A 19 mm camera ball hangs under a quadcopter's nose in a bracket split down its middle. This is the left half, 100,000 a year.

Datum: ball centre; x left, y aft, z up, in mm.

- Ball: a 7 mm side boss ends at x 10.3, and a 3.0 trunnion at 12.5. It tilts 90° by hand. The boss has a notch from x 9.3 outward, beyond radius 1.9 and 134° wide. With the lens at its highest the notch is centred 4° below straight aft; tilting turns it upward. Stop the ball at both ends, against 0.05 N m.
- Body: a ceiling at z = 27.3 − 0.24y. A 1.4 mm thread-forming screw comes down at x 3.6, y 5.7, to z 22.7.
- Right half: meets this one at x 0. Its 1.4 × 5 screw enters at y 4.4, z 18.1, with the head 1.4 inside it. It has a 1.26 hole, 1.8 deep, at y 11.1, z 0.
- Camera flex: 3.9 wide, 0.3 thick, from behind the ball to a slot in the ceiling at y 8.9. Hide it.

Because the bracket is split at x 0, it closes round the trunnions and the flex, and nothing has to be threaded through it. It is injection moulded in ABS, which takes the thread-forming screws.

The yoke's arm is 2.2 mm thick and 7 mm high. It stands 0.1 mm off the ball's boss, with a 3.2 mm eye for the trunnion. Behind the ball it leads into a stem and a hollow neck that meets the sloping ceiling. The neck is 12 mm across with 1.0 mm walls, above a 13 mm collar with 1.5 mm walls. A groove takes half of the flex up the stem; the two halves together make it 4.4 mm wide.

For the stop, a lug 44° wide runs in the 134° notch, which leaves exactly 90°. It is centred 41° above straight aft, so it meets one end of the notch with the lens at its highest. At 0.05 N m it takes 50 / 2.75 = 18 N on a root of 2.7 mm², or 7 MPa.

A 1.2 mm peg enters the right half's hole and lines up the yoke.

The part in CadQuery (millimetres):

```python
"""Bracket left."""

import math
import cadquery as cq

WALL = 1.0
DRAFT = 0.7  # degrees, on the stem and the screws' posts
SCREW_D = 1.4
LONG = 5
PILOT_D = 1.1
POST_D = 3.0
SEAM_Z, BODY_TILT = 49.1, 13.5
PLAY = 0.2
BALL_Y, BALL_Z, BALL_D = -29.7, 27.9, 19
CAMERA_UP, CAMERA_TILT = 4, 90  # degrees
TRUNNION_D = 3
STOP_IN, STOP_OUT, STOP_ANGLE = 2.1, 3.4, 44  # sector lug that ends the tilt
FLEX_W = 4.4
BALL_SEAT = 1.4
YOKE_IN, YOKE_OUT, YOKE_H, YOKE_BACK, YOKE_R = 10.4, 12.6, 7, 12.3, 8
STEM_W, STEM_FRONT = 9.2, 9.5
NECK_Y, NECK_D, COLLAR_D, COLLAR_FROM, COLLAR_TO = 5.7, 12, 13, 15, 20.6
NECK_SCREW_X = 3.6
NECK_SEAT_Z = 55.6
COLLAR_SCREW = (4.4, 18.1)
sin = lambda degrees: math.sin(math.radians(degrees))
cos = lambda degrees: math.cos(math.radians(degrees))
tan = lambda degrees: math.tan(math.radians(degrees))
seam = lambda y, level=0: SEAM_Z - y * tan(BODY_TILT) + level / cos(BODY_TILT)
NECK_TOP = seam(BALL_Y, -WALL) - BALL_Z  # the body's ceiling, from the ball's centre


def pilot(mouth, way, depth):
    """The cored hole for a screw, with its lead-in."""
    mouth, way = cq.Vector(*mouth), cq.Vector(*way)
    hole = cq.Solid.makeCylinder(PILOT_D / 2, depth, mouth, way)
    lead_in = cq.Solid.makeCone(SCREW_D / 2 + 0.3, PILOT_D / 2, 0.45, mouth - way * 0.3, way)
    return cq.Workplane(obj=hole).union(lead_in)


def sector(plane, middle, angle, inner, outer):
    """Part of a ring, so many degrees wide."""
    at = lambda r, k: (r * cos(middle + k * angle / 2), r * sin(middle + k * angle / 2))
    return (
        plane.moveTo(*at(inner, -1))
        .lineTo(*at(outer, -1))
        .threePointArc(at(outer, 0), at(outer, 1))
        .lineTo(*at(inner, 1))
        .threePointArc(at(inner, 0), at(inner, -1))
        .close()
    )


def neck_side(inset):
    """The neck's outline from the side, drawn out along x with its draft."""
    top = lambda y: NECK_TOP - y * tan(BODY_TILT) - inset
    fore, aft = NECK_Y - COLLAR_D, NECK_Y + COLLAR_D
    return (
        cq.Workplane("YZ")
        .polyline([(fore, COLLAR_FROM + inset), (aft, COLLAR_FROM + inset), (aft, top(aft)), (fore, top(fore))])
        .close()
        .extrude(COLLAR_D, taper=0.6)
    )


def bracket_room():
    """Hollow of the neck and the flex's way down the stem, in the left half."""
    top = NECK_TOP - NECK_Y * tan(BODY_TILT)
    hollow = (
        cq.Workplane("XY", origin=(0, NECK_Y, COLLAR_FROM))
        .circle(NECK_D / 2 - WALL)
        .extrude(top + 3 - COLLAR_FROM)
        .intersect(neck_side(WALL + 0.2))
    )
    length = 5
    grow = length * tan(DRAFT)
    tip = cq.Sketch().rect(POST_D, 8).vertices().fillet(0.5)
    root = cq.Sketch().rect(POST_D + 2 * grow, 8 + 2 * grow).vertices().fillet(0.5 + grow)
    post = (
        cq.Workplane("YZ", origin=(NECK_SCREW_X - POST_D / 2, NECK_Y, top - 4.7 + 8 / 2))
        .placeSketch(tip, root.moved(cq.Location(cq.Vector(0, 0, length))))
        .loft(ruled=True)
    )
    fore, aft = STEM_FRONT + WALL, YOKE_BACK + 0.1 - WALL
    flex_way = (
        cq.Workplane("YZ")
        .polyline([
            (aft, COLLAR_FROM - 0.2), (fore, COLLAR_FROM + 2), (NECK_Y + 3.8, COLLAR_FROM + 3), (NECK_Y + 3.8, top + 1), (NECK_Y + 2.6, top + 1),
            (NECK_Y + 2.6, COLLAR_FROM + 2), (STEM_FRONT + 0.1, COLLAR_FROM + 1.1),
            (fore, COLLAR_FROM), (fore, 8.2), (STEM_FRONT - 1, 8.2), (STEM_FRONT - 1, 5), (aft, 5),
        ])
        .close()
        .extrude(FLEX_W / 2, both=True)
    )
    return hollow.cut(post).union(flex_way)


def yoke_side():
    """The yoke's outline from the side, drawn out along x with its draft."""
    length, height = YOKE_BACK + 4, YOKE_H + 0.2
    inward = 2 * (YOKE_OUT + 1) * tan(0.6)
    return (
        cq.Workplane("YZ", origin=(0, YOKE_BACK / 2 + 2, 0))
        .slot2D(length + height, height)
        .workplane(offset=YOKE_OUT + 1)
        .slot2D(length + height - inward, height - inward)
        .loft(ruled=True)
    )


yoke = (
    cq.Workplane("XY")
    .polyline([
        (0, YOKE_BACK), (0, BALL_D / 2 + 0.4), (YOKE_IN, BALL_D / 2 + 0.3),
        (YOKE_IN, -YOKE_H), (YOKE_OUT, -YOKE_H), (YOKE_OUT, YOKE_BACK - 0.15),
    ])
    .close()
    .extrude(YOKE_H, both=True)
    .edges(cq.selectors.NearestToPointSelector((YOKE_OUT, YOKE_BACK - 0.15, 0)))
    .fillet(YOKE_R)
    .edges(cq.selectors.NearestToPointSelector((YOKE_IN, BALL_D / 2 + 0.3, 0)))
    .fillet(YOKE_R - 2)
    .intersect(yoke_side())
)

r, collar = NECK_D / 2, COLLAR_D / 2
neck = (
    cq.Workplane("XZ", origin=(0, NECK_Y, 0))
    .polyline([
        (0, COLLAR_FROM - 1), (collar - 1.5, COLLAR_FROM - 1), (collar, COLLAR_FROM + 0.5), (collar, COLLAR_TO - 0.3), (r, COLLAR_TO),
        (r, COLLAR_TO + 12), (0, COLLAR_TO + 12),
    ])
    .close()
    .revolve(360, (0, 0, 0), (0, 1, 0))
    .intersect(neck_side(0))
)
stem = (
    cq.Workplane("YZ")
    .polyline([
        (STEM_FRONT + 0.3, 1), (YOKE_BACK + 0.1, 1), (YOKE_BACK + 0.1, COLLAR_FROM), (YOKE_BACK - 0.8, COLLAR_FROM + 1.4),
        (STEM_FRONT, COLLAR_FROM + 1.4), (STEM_FRONT, 4),
    ])
    .close()
    .extrude(STEM_W / 2, taper=DRAFT)
)
half = neck.union(stem).union(yoke).cut(bracket_room())

# the stop
stop = sector(
    cq.Workplane("YZ", origin=(YOKE_IN, 0, 0)), CAMERA_TILT / 2 - CAMERA_UP, STOP_ANGLE, STOP_IN, STOP_OUT
).extrude(-0.8)
trunnion = cq.Workplane("YZ", origin=(YOKE_IN, 0, 0)).circle((TRUNNION_D + PLAY) / 2).extrude(YOKE_H / 2, both=True)
half = half.union(stop).cut(trunnion)
half = half.cut(pilot((NECK_SCREW_X, NECK_Y, NECK_SEAT_Z - BALL_Z - 1.6), (0, 0, -1), 3.9))

collar_post = cq.Solid.makeCone(
    (POST_D + 0.9) / 2, (POST_D + 0.9) / 2 + 5.4 * tan(DRAFT), 5.4, cq.Vector(0, *COLLAR_SCREW), cq.Vector(1, 0, 0)
)
dowel = cq.Workplane("YZ", origin=(0, (STEM_FRONT + YOKE_BACK) / 2 + 0.2, 0)).circle(1.2 / 2).extrude(-1.5)
half = (
    half.union(collar_post)
    .cut(pilot((0, *COLLAR_SCREW), (1, 0, 0), LONG - BALL_SEAT + 0.6))
    .union(dowel)
)

result = half
```
